Two leads leave our motor through a small cap on its top, and the cap must hold them when a fitter tugs with 50 N on either. Heights are from the pad it stands on, other sizes from the midpoint between its screws, y rearwards.

The pad is 24 mm wide and runs from y = -6.7 to 12.2. Between pad and cap lies a gasket, 0.8 mm thick when squeezed. Its upright block, 15 mm wide and 2.8 mm long, closes the cap's rear end and carries the 6 mm leads at x = ±3.5, height 4.7. Inside, the cores turn down into holes at x = ±3.5, y = -1. The jackets run 4.8 mm into potting resin and wear ferrules 6.6 mm across.

M2 screws with 4 mm heads sit at x = ±8.5, in metal spacers 3 mm across and 6 mm long that stand on the pad. Height available is 14 mm. Water jets from any side (IP55); 50,000 a year.

A hollow cap with thin walls, at this volume, is injection moulded; glass-filled PBT is stiff enough to press the gasket evenly between only two screws.

The body is 22 × 12.5 mm and 9 mm high, with sides and roof about 1.4 mm thick. Only just behind the screws are the sides solid, 3.4 mm thick, and they may show sink marks there. A snout, 17.6 mm wide, runs 5 mm further back, because jackets, ferrules and gasket block need that length one behind the other. Its end is open, 14.8 mm wide, to take the block.

The pull goes from ferrule to resin to cap. The room is wider in front of the two screw bosses than between them, so the set resin is locked behind the bosses and can't be drawn out.

The screws' heads sit in open recesses whose floor is 5.2 mm up. With the 0.8 mm gasket that makes 6 mm, the spacers' length, so the screws clamp on metal and the squeeze is fixed. Outer and inner walls have 1° of draft.

CAD program (build123d, mm):

```python
"""Lead outlet. z = 0 is its underside, which lies on the squeezed gasket, 0.8 above the pad."""

from build123d import *

OUTLET_W, OUTLET_L, OUTLET_H, OUTLET_R, OUTLET_WALL = 22, 12.5, 9, 1.5, 1.4
OUTLET_SCREW_X, RECESS_W, RECESS_FLOOR = 8.5, 4.6, 5.2
SQUEEZE = 0.2
SNOUT_W, SNOUT_END = 17.6, OUTLET_L / 2 + 5  # behind the outlet, it holds the ends of both jackets in resin
BUSH_W = 14.8
BUSH_L = 2.8
SLEEVE_D = 3
ON_Z = (Align.CENTER, Align.CENTER, Align.MIN)
ROOM_H = OUTLET_H - OUTLET_WALL
BUSH_Y = SNOUT_END - BUSH_L


def outlet_outline():
    with BuildSketch(mode=Mode.PRIVATE) as outline:
        RectangleRounded(OUTLET_W, OUTLET_L, OUTLET_R)
        RectangleRounded(SNOUT_W, SNOUT_END, OUTLET_R - 0.2, align=(Align.CENTER, Align.MIN))
    return outline.sketch


def outlet_body():
    with BuildPart(mode=Mode.PRIVATE) as body:
        extrude(outlet_outline(), amount=OUTLET_H)
        draft([f for f in body.faces() if abs(f.normal_at().Z) < 0.5], Plane.XY, 1)
        fillet(body.faces().sort_by(Axis.Z)[-1].edges(), 1.1)
        with BuildSketch(Plane.XY.offset(RECESS_FLOOR)):  # open recesses for the screws' heads
            with Locations((-OUTLET_SCREW_X - RECESS_W / 2, 0), (OUTLET_SCREW_X + RECESS_W / 2, 0)):
                SlotCenterToCenter(RECESS_W, RECESS_W)
        extrude(amount=OUTLET_H, taper=-1, mode=Mode.SUBTRACT)
    return body.part


def outlet_room():
    """Where the cores turn down into the motor"""
    with BuildPart(mode=Mode.PRIVATE) as room:
        Box(OUTLET_W - 2 * OUTLET_WALL, OUTLET_L / 2 - OUTLET_WALL, ROOM_H, align=(Align.CENTER, Align.MAX, Align.MIN))
        Box(BUSH_W + 2 * SQUEEZE, BUSH_Y + 0.4, ROOM_H, align=(Align.CENTER, Align.MIN, Align.MIN))
        draft([f for f in room.faces() if abs(f.normal_at().Z) < 0.5], Plane.XY, 1)
        with BuildSketch():  # bosses of the screws
            with Locations((-OUTLET_SCREW_X, 0), (OUTLET_SCREW_X, 0)):
                RectangleRounded(RECESS_W + 1.6, RECESS_W + 1.6, RECESS_W / 2)
        extrude(amount=ROOM_H, taper=-1, mode=Mode.SUBTRACT)
    return room.part


with BuildPart() as outlet:
    add(outlet_body())
    add(outlet_room(), mode=Mode.SUBTRACT)
    with BuildSketch(Plane.XZ.offset(-SNOUT_END)):  # gate for the gasket's bush
        Trapezoid(BUSH_W, ROOM_H, 89, align=(Align.CENTER, Align.MIN))
    extrude(amount=BUSH_L, dir=(0, -1, 0), mode=Mode.SUBTRACT)
    with Locations((-OUTLET_SCREW_X, 0), (OUTLET_SCREW_X, 0)):
        Cylinder(SLEEVE_D / 2 + 0.05, OUTLET_H, align=ON_Z, mode=Mode.SUBTRACT)

result = outlet.part
```
